- Passes the thrust of a ball nut to the carriage around it, and keeps the nut from turning.
- The carriage wanders up to 0.5 mm from the screw's axis and tilts slightly. The nut may feel none of that, only thrust.
- Ball nut: a nose threaded M18 x 1, 10 mm long, in front of a 24 mm body.
- Carriage, from the screw's axis: a tunnel 28 by 28 mm. On each side a cross slot opens out of it to 20.5 mm, with ±10 mm of free height beyond 17 mm. The slots' crowned walls will be cut to this part's thickness plus 0.1, up to 8 mm in all.
- Thrust: 900 N either way, with 0.6 N m of turning.
- Runs dry of water, lightly greased, inside a closed rail.
- Quantity: 300 a year.

The nut needs a cross-piece that pushes squarely but can shift sideways. A flat plate does that: laser cut from 6.35 mm S235, then drilled and tapped M18 x 1 and zinc plated.

The middle is 26.8 mm square and the ears span 39.8 by 18.8 mm, which leaves 0.6 mm all round in the tunnel and slots. That is more than the carriage's 0.5 mm of wander. When the nut tries to turn, the ears meet the upper and lower ends of their slots.

The weakest section runs through the threaded hole, where 2 × 4.4 mm of plate is left. Each ear takes 450 N about 17 mm out, and the thread pushes back at a mean 5.7 mm, so the moment is 450 × 11.3 = 5,100 N mm. On a section of 8.8 by 6.35 mm that gives 86 N/mm², against a yield of 235.

The plate is thinner than the nut's nose is long, so the whole thickness is threaded.

The model, in CadQuery:

```python
"""Nut yoke."""

import cadquery as cq

CARRIAGE_W = 34
TUNNEL_W = 28
TONGUE_H, TONGUE_T = 20, 3.5
YOKE_T = 6.35
YOKE_FLOAT = 0.6
NOSE_D = 18

body, ear, ear_h = (size - YOKE_FLOAT for size in (TUNNEL_W / 2, CARRIAGE_W / 2 + TONGUE_T, TONGUE_H / 2))

ears = cq.Workplane("XY").rect(2 * ear, 2 * ear_h).extrude(YOKE_T).edges("|Z").fillet(1)

result = (
    cq.Workplane("XY")
    .rect(2 * body, 2 * body)
    .extrude(YOKE_T)
    .edges("|Z")
    .fillet(2)
    .union(ears)
    .faces(">Z")
    .workplane(origin=(0, 0, 0))
    .hole(NOSE_D)  # M18 x 1
)
```
